The follower in a 400 ml grease cartridge needs a body that carries its rubber seal and takes the spring's push. Heights are from the upper face of the cartridge's bottom flange, with the cartridge empty.

- Cartridge: plastic, bore Ø51, flange opening Ø46. The body comes to rest on this flange; below the opening there is free room down to −2.7.
- Spring: Ø39, up to Ø40.8 when pressed, wire 2.3, foot at −1; 68 to 136 N.
- Seal ring: rubber, bore Ø43.6, outside Ø49.6, lip Ø51.8, 7 high, upper end at 22. It may stretch by 15% in fitting.
- Hub on the axis: Ø14 with a 17 mm hexagon above 12. Below 8.6 a Ø26 washer and an 18 mm nut clamp the body; the socket spanner is Ø25. A 14 × 1.5 O-ring seals on the Ø14.
- Drawn back by 220, the lip stands 1 mm outside the cartridge's open end at 234 and must re-enter a new cartridge undamaged.
- Yearly quantity: 250.

The body slides in a plastic cartridge and touches grease, so I choose acetal. Outside, seal groove and sealing bores are turned in one holding; the spring's well is bored, then milled to depth.

It is Ø50 and 26 long, with 0.5 mm of play a side. Drawn back, its front still lies in the cartridge's end and guides the lip in; a taper from Ø48 finds a new cartridge's mouth.

The spring stands in a ring-shaped well, Ø41 outside and Ø30 inside, so most of the body's length costs no spring room. The well's floor is 1.5 mm thick. The spring presses with 136 N when the body is drawn back, and then only the hub holds the body. Spread over the spring's mean circle, 3.35 mm out from the Ø30 wall, and with the floor taken as a cantilever from that wall, 136 N bends it at 136 / (π × 30) × 3.35 × 6 / 1.5², about 13 MPa. Acetal yields at about 65 MPa, so the floor holds.

The seal sits in a Ø44 groove, 7.5 wide, below a 1.5 mm rim it can be stretched over. A Ø27 pocket takes nut and spanner. The O-ring's recess, Ø16.4 × 2, squeezes the cord from 1.5 to 1.2 mm.

Run empty, a shoulder rests on the flange while the Ø44.5 nose passes through its opening.

CAD program (CadQuery, mm):

```python
"""Backing disc. Latched back, it stays in the cartridge's empty end with play all round, and so leads the cup in.

z = 0 lies 11 mm above the upper face of the cartridge's flange. The cup is the seal ring and the sleeve is the hub;
CUP_DEPTH alone belongs to the cartridge's holder."""

import cadquery as cq

LEAD_IN = 0.5
EDGE = 0.3
CUP_DEPTH = 20
CARTRIDGE_L = 235
CARTRIDGE_RIM_T = 1
SEAT_GASKET_SET = 1.7
CARTRIDGE_Z = -CUP_DEPTH + SEAT_GASKET_SET
FERRULE_Z = CARTRIDGE_Z + CARTRIDGE_RIM_T
STROKE = 220
DISC_D, DISC_SHOULDER, DISC_NOSE_D, DISC_FACE = 50, 11, 44.5, 13.5
DISC_LEAD_D, DISC_LEAD_H = 48, 3  # finds the mouth of a new cartridge
DISC_WELL_D, DISC_HUB_D, DISC_FLOOR = 41, 30, 12  # the spring's well
DISC_POCKET_D, DISC_HOLE, DISC_WEB_LOW, DISC_WEB_TOP = 27, 14.1, 2.4, 1  # the pocket takes washer, nut and socket wrench
DISC_RING_D, DISC_RING_DEPTH = 16.4, 2  # an O-ring seals the disc on the sleeve
DISC_GROOVE_D, DISC_GROOVE_W, DISC_RIM_T = 44, 7.5, 1.5  # carries the cup
CUP_H = 7
CUP_CLEAR = 1  # latched back, the cup stands this far behind a new cartridge's end
FOLLOWER_Z = FERRULE_Z + DISC_SHOULDER  # run empty, the disc rests on the cartridge's flange
CUP_HEEL_Z = CARTRIDGE_Z + CARTRIDGE_L + CUP_CLEAR + CUP_H - STROKE - FOLLOWER_Z
DISC_TOP = CUP_HEEL_Z + DISC_RIM_T


def disc_outside():
    """(radius, z) from the face up: nose, shoulder, lead-in, the cup's groove and the rim behind it."""
    r, nose, groove, low = DISC_D / 2, DISC_NOSE_D / 2, DISC_GROOVE_D / 2, CUP_HEEL_Z - DISC_GROOVE_W
    return [(nose - LEAD_IN, -DISC_FACE), (nose, LEAD_IN - DISC_FACE), (nose, -DISC_SHOULDER), (DISC_LEAD_D / 2, -DISC_SHOULDER), (r, DISC_LEAD_H - DISC_SHOULDER),
            (r, low), (groove, low), (groove, CUP_HEEL_Z), (r, CUP_HEEL_Z), (r, DISC_TOP - LEAD_IN), (r - LEAD_IN, DISC_TOP)]


def disc_pocket():
    """(radius, z) from the face up, through the O-ring's recess and the web."""
    pocket, recess, hole, floor = DISC_POCKET_D / 2, DISC_RING_D / 2, DISC_HOLE / 2, DISC_RING_DEPTH - DISC_WEB_LOW
    return [(pocket + EDGE, -DISC_FACE), (pocket, EDGE - DISC_FACE), (pocket, -DISC_WEB_LOW), (recess + EDGE, -DISC_WEB_LOW), (recess, EDGE - DISC_WEB_LOW),
            (recess, floor), (hole, floor), (hole, DISC_WEB_TOP)]


def disc_bore():
    """(radius, z) from the rim down to the web."""
    well, hole = DISC_WELL_D / 2, DISC_HOLE / 2
    return [(well + LEAD_IN, DISC_TOP), (well, DISC_TOP - LEAD_IN), (well, DISC_WEB_TOP), (hole + EDGE, DISC_WEB_TOP), (hole, DISC_WEB_TOP - EDGE)]


disc = (
    cq.Workplane("XZ")
    .polyline(disc_outside() + disc_bore() + disc_pocket()[-2::-1])
    .close()
    .revolve(360, (0, 0, 0), (0, 1, 0))
)
well = (
    cq.Workplane("XY")
    .workplane(offset=DISC_WEB_TOP)
    .circle(DISC_WELL_D / 2)
    .circle(DISC_HUB_D / 2)
    .extrude(-DISC_WEB_TOP - DISC_FLOOR)
)

result = disc.cut(well)
```
